- The fixed journal on which a deck-lifting crank of a mower turns.
- Datum: the flat end of a steel boss on the chassis, 36 mm across, with an M16 thread in its middle. An M16 bolt, tightened to 180 N m, is given.
- The crank's bronze bush has a 30 mm bore and is 28 mm long. It needs 0.2 mm of play at each end, and must not slip off the free end, where it is 35 mm across.
- Worst load, across a 45 degree bank: 1.0 kN sideways, 160 mm from the axis, while 1.4 kN pull 40 mm beyond the datum. Together they tilt the journal with up to 216 N m.
- Slow swinging; dust and rain.
- Yearly need: 1,200.

The bolt should only clamp, and never be bent or worn. So a thick sleeve carries the crank, and its foot must not lift off the boss.

At 180 N m the bolt pulls with about 180 / (0.2 x 0.016) = 56 kN. The foot is a ring from 17.5 to 28.85 mm after its chamfers, and opens at 56 x 4.9 = 274 N m, above the 216. This margin rests on the friction in the thread, so the torque must be kept.

The journal is 29.85 mm, which gives the bush 0.15 mm of play, and 28.4 mm long: the bush plus 0.2 mm at each end. A head of 38 x 4 mm, turned from the same bar, keeps the crank on and spreads the bolt's force. The bore is 16.5 mm.

C45 is harder than the bronze, so the cheap bush wears first. Zinc plating protects the surface. Bore, journal, foot and the underside of the head are turned in one setting, so that bore and journal share one axis and both faces are square to it.

The part in CadQuery (millimetres):

```python
"""Hub sleeve. The pivot bolt clamps it to its boss; its head keeps the crank on.

z = 0 is the underside of the head; the foot meets the boss, the brief's datum, at z = 28.4.
"""

import cadquery as cq

CRANK_X = 362
CRANK_T = 10
BUSH_L = 18
PIN_PLAY = 0.15
PLAY = 0.2
BUSH_FLANGE = (BUSH_L - CRANK_T) / 2
INNER, OUTER = CRANK_X - BUSH_FLANGE - PLAY, CRANK_X + CRANK_T + BUSH_FLANGE + PLAY  # INNER is the underside of the head; OUTER lies short of the boss by the length of the crank's hub
PIVOT_HUB_L = 10
PIVOT_SEAT = 35
PIVOT_BORE = 30
SLEEVE_HEAD = 4
BOSS_X = OUTER + PIVOT_HUB_L


d, head, end = PIVOT_BORE - PIN_PLAY, PIVOT_SEAT + 3, BOSS_X - INNER
barrel = cq.Workplane("XY").circle(d / 2).extrude(end).faces(">Z").edges().chamfer(0.5)
sleeve = (
    cq.Workplane("XY")
    .circle(head / 2)
    .extrude(-SLEEVE_HEAD)
    .edges("%CIRCLE")
    .chamfer(0.5)
    .union(barrel)
    .faces(">Z")
    .workplane()
    .hole(16.5)
    .edges("%CIRCLE")
    .edges(cq.selectors.RadiusNthSelector(0))
    .chamfer(0.5)
)

result = sleeve
```
